This buffer softens the end of stroke of a small air drive. It sits on the head of a steel lever that strikes a screw head at either end.

From the drive's axis, with x along the lever:
- The head is 3 mm thick, a wedge whose flanks leave x at ±45° from R6.5 and end at R10.4. The neck is 2.6 wide. A Ø1.2 hole goes through at R8.6.
- The screw heads, 3.2 across flats, meet the buffer flat, 1.2 mm outside each flank, centred at x 8.06, y ±3.25. Screwed out to shorten the stroke, they meet it up to 5° out of square, inner edge first, and up to 0.3 mm further out.
- Free height: 0.8 mm below the lever, 1.1 above. Surrounding ring: R10.8.
- At contact, clamp-screw heads of Ø4.5 stand just above the lever, R5.4, 45° to each side.
- It absorbs 10 mJ with no more than about 65 N, six times a second, at 0 to 60 °C.
- It must never work loose.

5,000 a year.

Absorbing 10 mJ at 63 N calls for about 200 N/mm, since 63²/(2 × 200) = 10 N mm. The pad then gives 0.32 mm, a quarter of its 1.2 mm thickness. TPU of 90 Shore A should come near that stiffness; a test must confirm it. With the screw head 5° out of square, its inner edge goes 1.6 × tan 5° = 0.14 mm deeper than its middle, so the pad gives about 0.46 mm there, nearly 40% of its thickness. The test must cover that setting too.

I mould it round the lever, so there is nothing to glue or fit. It is a closed sleeve: a pad on each flank, joined by a 0.6 mm skin over both faces of the head and by a plug through the hole. Sleeve and plug both keep it from sliding off.

Each pad's flat is about as long as the screw head is wide, so nearly the whole head lands on it. At the 5° setting, the head overhangs the flat's outer end by 0.5 mm. The sleeve starts at x 6.8, 1.2 mm clear of the clamp-screw heads, and the skin fits the free height with 0.2 mm to spare below. The parting line runs round the middle, with 0.6° of draft to each side.

The model, in build123d:

```python
"""Buffer. A sleeve moulded round the lever's head and through its hole: a pad on each flank meets a screw head."""

import math
from build123d import *

EDGE = 0.2  # broken edges
PLAY = 0.04
DRAFT = 0.6  # degrees, on mouldings
SQUARE_ROOT = 0.2
KEY_CORNER, KEY_ANGLE = 1.68, 315  # one corner of the square is cut back: the lever goes on one way only
SQUARE_TIGHT = 2.97
SQUARE_PILOT = 3.1
SQUARE_CORNER = 2.02
LEVER_ANGLE, LEVER_T, LEVER_HUB, LEVER_NECK, LEVER_R, LEVER_FILLET = 135, 3, 6, 2.6, 10.4, 0.5
LEVER_ROOT = 2  # blends the neck into the hub, where the blows bend it both ways
BUFFER_T, BUFFER_SKIN, BUFFER_FROM, BUFFER_KEY_D, BUFFER_KEY_R = 1.2, 0.6, 6.8, 1.2, 8.6
STOP_W = 4.2
ADJUSTER_GAP = 0.2
STOP_LEAD = 45  # degrees at contact from the lever to a stop, the block that holds a screw
ADJUSTER_HEAD = 1.1
STOP_TOUCH = STOP_W / 2 + ADJUSTER_GAP + ADJUSTER_HEAD


def polar(radius, angle):
    return radius * math.cos(math.radians(angle)), radius * math.sin(math.radians(angle))


def keyed_square(across):
    """Corners of a broached hole for the shaft's square, with one corner left full."""
    corners = []
    for angle in range(45, 360, 90):
        reach = KEY_CORNER + PLAY if angle == KEY_ANGLE else SQUARE_CORNER
        half = across / math.sqrt(2) - reach
        corners += [tuple(Vector(reach, side * half).rotate(Axis.Z, angle))[:2] for side in (-1, 1)]
    return corners


def lever_head(distance, radius):
    """A wedge on +x, whose flanks stand square to the screws, that far from the middle of each stop."""
    apex = distance / math.sin(math.radians(STOP_LEAD))
    run, rise = polar(radius, STOP_LEAD)
    with BuildSketch() as head:
        Polygon((apex, 0), (apex + run, -rise), (apex + run, rise), align=None)
        Circle(radius, mode=Mode.INTERSECT)
        fillet(head.vertices().group_by(Axis.Y)[0] + head.vertices().group_by(Axis.Y)[-1], EDGE)
    return head.sketch


def lever_blank():
    """The lever as moulded, with the broach's pilot, a lead-in that clears the square's root, and a hole that keys the buffer."""
    with BuildPart() as lever:
        with BuildSketch() as outline:
            add(lever_head(STOP_TOUCH + BUFFER_T, LEVER_R))
            Rectangle(BUFFER_KEY_R, LEVER_NECK, align=(Align.MIN, Align.CENTER))
            Circle(LEVER_HUB / 2)
            fillet([v for v in outline.vertices() if abs(abs(v.Y) - LEVER_NECK / 2) < 1e-4 and v.X > LEVER_HUB / 2], LEVER_FILLET)
            fillet([v for v in outline.vertices() if abs(abs(v.Y) - LEVER_NECK / 2) < 1e-4 and v.X < LEVER_HUB / 2], LEVER_ROOT)
        extrude(amount=LEVER_T)
        draft(lever.faces().filter_by(Axis.Z, reverse=True), Plane.XY, DRAFT)
        Hole(SQUARE_PILOT / 2)
        with BuildSketch():
            Polygon(*keyed_square(SQUARE_TIGHT), align=None, rotation=-LEVER_ANGLE)
            offset(amount=SQUARE_ROOT, kind=Kind.INTERSECTION)
        extrude(amount=SQUARE_ROOT, taper=45, mode=Mode.SUBTRACT)
        with Locations((BUFFER_KEY_R, 0)):
            Hole(BUFFER_KEY_D / 2)
    return lever.part


def make_stop_lever():
    with BuildPart() as lever:
        add(lever_blank())
        with BuildSketch():
            Polygon(*keyed_square(SQUARE_TIGHT), align=None, rotation=-LEVER_ANGLE)
        extrude(amount=LEVER_T, mode=Mode.SUBTRACT)
    return lever.part


middle = Plane.XY.offset(LEVER_T / 2)
with BuildPart() as buffer:
    with BuildSketch(middle):
        add(lever_head(STOP_TOUCH, LEVER_R - EDGE / 2))
        Rectangle(2 * BUFFER_FROM, 2 * LEVER_R, mode=Mode.SUBTRACT)
    extrude(amount=LEVER_T / 2 + BUFFER_SKIN)
    draft(buffer.faces().filter_by(Axis.Z, reverse=True), middle, DRAFT)
    mirror(about=middle)
    add(make_stop_lever(), mode=Mode.SUBTRACT)

result = buffer.part
```
